Three motor phases must get from a circuit board on the winding, past a brake, to a plug. Design the rigid stalk that carries them. Heights are from the board's top; radii are from the motor's axis.

The conductors are three pins, 1.2 x 48 mm, in a row across the radius at 4.2 mm pitch, 34 mm out. They reach 2 mm down through the board and are soldered there, and resin covers the first 1.4 mm. The brake, 63 mm across, fills heights 8 to 32. Around it the bore is 37.7 mm in radius. A rubber grommet grips the stalk from 32.4 to 37.9.

The plug needs 4.1 mm of bare pin. Its skirt reaches 3.7 mm down over the stalk. It has 0.8 mm webs, 2.4 mm deep, between the poles, a key 2 mm wide on the outer side between two poles, and a latch 1.8 mm wide on the inner side that hooks 1.2 mm below the end.

At 600 V we want 6 mm of creepage between phases. Surroundings reach 155 °C; 12,000 a year.

Moulding the stalk over its pins fixes their pitch and insulates them in one step. PPS-GF40 withstands both soldering and 155 °C.

The section is 3.2 mm thick with round ends, which leaves 1 mm of plastic over each pin. With the pins 34 mm out, its inner face is at 32.4 mm, 0.9 mm clear of the brake. Outside, it stays 1.8 mm from the bore. It is 41.9 mm tall, so 4 mm stands free above the grommet for the plug's skirt and 4.1 mm of each pin is bare.

Across the end alone, two pins are only 4.2 - 1.2 = 3 mm apart. A slot 1 mm wide and 2.5 mm deep between them takes the plug's web. With its 0.3 mm lead-ins it leaves 1.4 mm of flat surface, and adds two 0.4 mm slants and two 2.2 mm walls: about 6.6 mm, before its floor is counted.

The keyway is 2.2 mm wide, wider than a slot, so the key of a reversed plug cannot enter one. It lies between two pins, where there is plastic to spare. A 0.4 mm notch on the other side holds the latch.

CAD program (FreeCAD, mm):

```python
"""Phase header. z = 0 is the board's top; x = y = 0 is the middle pin's axis, 34 mm from the motor's."""

import FreeCAD as App
import Part
from FreeCAD import Vector

LEAD_IN = 0.5
HOUSING_END = 174
STACK_AT = 39
STACK_L = 90
STACK_END = STACK_AT + STACK_L
STUD_H = 11
BOARD_T = 1.6
PHASE_ROW = (-4.2, 0, 4.2)
HEADER_AT, HEADER_END, HEADER_T = STACK_END + STUD_H + BOARD_T, HOUSING_END + 9.5, 3.2
HEADER_L = HEADER_END - HEADER_AT
HEADER_PIN_D = 1.2
HEADER_KEY, HEADER_CATCH = (1.2, 0.6), (2, 0.4, 1.2)  # keyway: width beyond the slot's, depth; notch for the plug's latch: width, depth, distance from the end
PHASE_SLOT, SLOT_LEAD_IN = (1, 2.5), 0.3  # width, depth; with a web of the plug in it, it gives two phases the creepage path for 600 V
SKIRT_L = 3.7


def header_outline(row):
    """Across a header's row of pins: x points away from the motor's axis."""
    r = HEADER_T / 2
    low, high = row[0], row[-1]
    return Part.Face(Part.Wire([
        Part.LineSegment(Vector(r, low, 0), Vector(r, high, 0)).toShape(),
        Part.Arc(Vector(r, high, 0), Vector(0, high + r, 0), Vector(-r, high, 0)).toShape(),
        Part.LineSegment(Vector(-r, high, 0), Vector(-r, low, 0)).toShape(),
        Part.Arc(Vector(-r, low, 0), Vector(0, low - r, 0), Vector(r, low, 0)).toShape(),
    ]))


def between_pins(row):
    return [(a + b) / 2 for a, b in zip(row, row[1:])]


def keyway_width(slot):
    """Wider than a slot, so that the key of a plug that is turned round can't enter one."""
    return HEADER_KEY[0] + (slot[0] if slot else 0)


row = PHASE_ROW
slot = PHASE_SLOT

between = between_pins(row)
stalk = header_outline(row).extrude(Vector(0, 0, HEADER_L))
stalk = stalk.makeChamfer(LEAD_IN, [e for e in stalk.Edges if e.CenterOfMass.z > HEADER_L - 0.01])

if slot:
    side = [(slot[0] / 2, -slot[1]), (slot[0] / 2, -SLOT_LEAD_IN), (slot[0] / 2 + SLOT_LEAD_IN, 0)]
    profile = side + [(-y, z) for y, z in side[::-1]]
    for at in between:
        points = [Vector(-HEADER_T, at + y, HEADER_L + z) for y, z in profile]
        face = Part.Face(Part.makePolygon(points + points[:1]))
        stalk = stalk.cut(face.extrude(Vector(2 * HEADER_T, 0, 0)))

key_w = keyway_width(slot)
stalk = stalk.cut(Part.makeBox(
    2 * HEADER_KEY[1], key_w, SKIRT_L,
    Vector(HEADER_T / 2 - HEADER_KEY[1], between[-1] - key_w / 2, HEADER_L - SKIRT_L)))
stalk = stalk.cut(Part.makeBox(
    2 * HEADER_CATCH[1], HEADER_CATCH[0], SKIRT_L - HEADER_CATCH[2],
    Vector(-HEADER_T / 2 - HEADER_CATCH[1], -HEADER_CATCH[0] / 2, HEADER_L - SKIRT_L)))
for y in row:
    stalk = stalk.cut(Part.makeCylinder(HEADER_PIN_D / 2, HEADER_L + 2, Vector(0, y, -1)))

result = stalk.removeSplitter()
Part.show(result)
```
